- Front plate of a welded housing that hangs between two press uprights and carries two sliding carriages.
- Datum: middle of the front face, y along, z up.
- Uprights begin at y ±2050 and are tapped to suit, M24 at most. The box behind ends at y ±2030.
- Four rails, 45 x 1935: centred at y ±1225, z ±300; 19 M12 screws each, pitch 105.
- Two racks, 40 x 1307: middles at y 915 and −1535, backs at z −78; 12 M10 each, pitch 100.5, and an 8 mm dowel in the middle, all at z −64.
- Four end stops at z 190: M12 at y ±195, ±240, ±2210 and ±2255, 28 above and below; 8 mm dowels between.
- Each end takes up to 23 kN m, to and fro, about y at every stroke.
- The finished housing, 2.3 t, is craned in by this plate.
- 24 a year; no mill takes this length.

The plate has to be a flat bed for rails and a bolted flange at once. I use 25 mm S355, laser cut to 4800 x 800, which laps each upright by 350.

The reversing moment decides the bolts. Eight M24 clearance holes an end stand 60 and 120 from the end of the box, so the overhanging plate bends over a short arm. On levels ±120 and ±225 the worst bolt sees 23 × 0.225 / (4 × (0.225² + 0.12²)) = 20 kN.

Welding will pull the plate. The seats of rails and racks are therefore ground after welding, stress relief and straightening to within that depth, 0.5 deep and 5 wider all round than what lies on them. Grinding needs no long mill. Rail, rack and stop holes are drilled in a jig after that, so their positions don't move with the weld.

Two M20 threads in the top corners take swivel lifting points of 2 t, screwed in from the front. Plain holes for shackles fail here: the uprights lie flat behind these corners, so the rear leg of a shackle, some 16 thick, keeps the plate off them. For the same reason the points' screws reach in at least 20 but no deeper than 25.

The housing's weight lies about 170 behind the plate, so from these two points alone it hangs askew. I ask the designer of the box's top for a third M20 thread, through that 20 mm plate at y 0 and 440 behind this one, for a point of the same size. Reckoned from the front face, it carries about 2.3 × 195 / 465 = 0.96 t, and the two in this plate 0.67 t each, which is under 1 t along slings at 45°. The third sling is shortened until the plate hangs upright, and all three points come out once the plate is bolted on. Edges are broken by 0.3 for the paint and for hands.

The part in CadQuery (millimetres):

```python
"""Housing face, drawn lying flat: x is the brief's y, y is its z, and z points out of the front. The back is z = 0 and the front face, the brief's datum, z = 25."""

from math import pi
import cadquery as cq

OPEN_Y = 1750
CLOSED_Y = 700
HEAVY = 25
STOCK, SEAT_RIM = 0.5, 5
CLEAR = {5: 5.5, 6: 6.6, 8: 9, 10: 11, 12: 13.5, 16: 17.5, 20: 22, 24: 26}
DOWEL_D = 8
EDGE_BREAK = 0.3  # round the plate's outline, on both faces, as it is too large to tumble
RAIL_W = 45
RAIL_PITCH = 105
CLAMP_RAIL = RAIL_W + 18 * RAIL_PITCH
OVERRUN = 10
SHORT_STROKE = 50
BUFFER_NOSE = 20
STOP_ROWS = (-70, -25)
STOP_GAUGE = 56
CLAMP_STOP_Z = 190
SMALL_OUTPUT = dict(shaft=40, splines=18, end_screw=16, disc=50, pilot=130, circle=165, screw=10, case=142)
SMALL = dict(SMALL_OUTPUT, module=4, teeth=21, width=40, motor=190, length=640, fan=0, mount=260, bolts=220, passage=110)
CLAMP_TEETH = 104
RACK_HOLE_PITCH = 8
HOUSING_H = 800
HOUSING_L = 4800
EAR_BOLTS = [(s * y, z) for s in (-1, 1) for y in (2090, 2150) for z in (-225, -120, 120, 225)]  # close to the box's ends, as the moment bends the overhanging plate at every stroke
HOIST_THREAD, HOIST_HOLES = 20, [(-2320, 330), (2320, 330)]  # for swivel lifting points from the front, no deeper than the plate, as the uprights lie flat behind
CLAMP_GAUGE = 600
CLAMP_MID = (CLOSED_Y + OPEN_Y) / 2
CARRIAGE_W = 900
CLAMP_DRIVE_Y = -310


def row(count, pitch, middle=0):
    return [middle + (k - (count - 1) / 2) * pitch for k in range(count)]


def drill(d, points):
    """Cutters for holes right through the plate."""
    return cq.Workplane("XY").pushPoints(points).circle(d / 2).extrude(HEAVY)


def seat(points, length, width):
    """Cutters for the ground seats under parts of that length along x, on the plate's top."""
    return (
        cq.Workplane("XY", origin=(0, 0, HEAVY - STOCK))
        .pushPoints(points)
        .rect(length + 2 * SEAT_RIM, width + 2 * SEAT_RIM)
        .extrude(STOCK)
    )


def rail_holes(length, middle=0):
    return row((length - RAIL_W) // RAIL_PITCH + 1, RAIL_PITCH, middle)


def stop_holes(ends, middle, line, gauge=STOP_GAUGE):
    """(along, across) of the screws of two stops, or with no gauge of their dowels. ends: how far the edges of the moving plate reach, from the middle of the rail."""
    return [(middle + end + s * (OVERRUN + SHORT_STROKE + BUFFER_NOSE + x), y) for s, end in zip((-1, 1), ends) for x in STOP_ROWS for y in row(1 + bool(gauge), gauge, line)]


CLAMP_ENDS = row(2, OPEN_Y - CLOSED_Y + CARRIAGE_W)


def rack_holes(size, teeth, middle=0):
    return row(teeth // (2 * RACK_HOLE_PITCH) * 2, RACK_HOLE_PITCH * pi * size["module"], middle)


def rack_line(size):
    """From a rack's back to its row of screws."""
    return 3.5 * size["module"]


def pinion_line(size):
    """From a rack's back to the axis of its pinion."""
    return size["width"] - size["module"] + size["module"] * size["teeth"] / 2


def rack_length(size, teeth):
    return round(teeth * pi * size["module"])


def clamp_rack_place(side):
    """Middle of a clamp rack's back, on the face plate."""
    return side * CLAMP_MID + CLAMP_DRIVE_Y, -pinion_line(SMALL)


RAIL_SEATS = [(s * CLAMP_MID, z) for s in (-1, 1) for z in row(2, CLAMP_GAUGE)]
RACK_SEATS = [(y, z + SMALL["width"] / 2) for y, z in map(clamp_rack_place, (-1, 1))]

rails = [(y, z) for s in (-1, 1) for y in rail_holes(CLAMP_RAIL, s * CLAMP_MID) for z in row(2, CLAMP_GAUGE)]
stops, pins = ([p for s in (-1, 1) for p in stop_holes(CLAMP_ENDS, s * CLAMP_MID, CLAMP_STOP_Z, gauge)] for gauge in (STOP_GAUGE, 0))
dowels = [(middle, z + rack_line(SMALL)) for middle, z in map(clamp_rack_place, (-1, 1))]
racks = [(y, z) for middle, z in dowels for y in rack_holes(SMALL, CLAMP_TEETH, middle)]

result = (
    cq.Workplane("XY")
    .box(HOUSING_L, HOUSING_H, HEAVY, centered=(True, True, False))
    .faces("|Z")
    .edges()
    .chamfer(EDGE_BREAK)
    .cut(seat(RAIL_SEATS, CLAMP_RAIL, RAIL_W))
    .cut(seat(RACK_SEATS, rack_length(SMALL, CLAMP_TEETH), SMALL["width"]))
    .cut(drill(12, rails + stops))
    .cut(drill(10, racks))
    .cut(drill(DOWEL_D, dowels + pins))
    .cut(drill(CLEAR[24], EAR_BOLTS))
    .cut(drill(HOIST_THREAD, HOIST_HOLES))
)
```
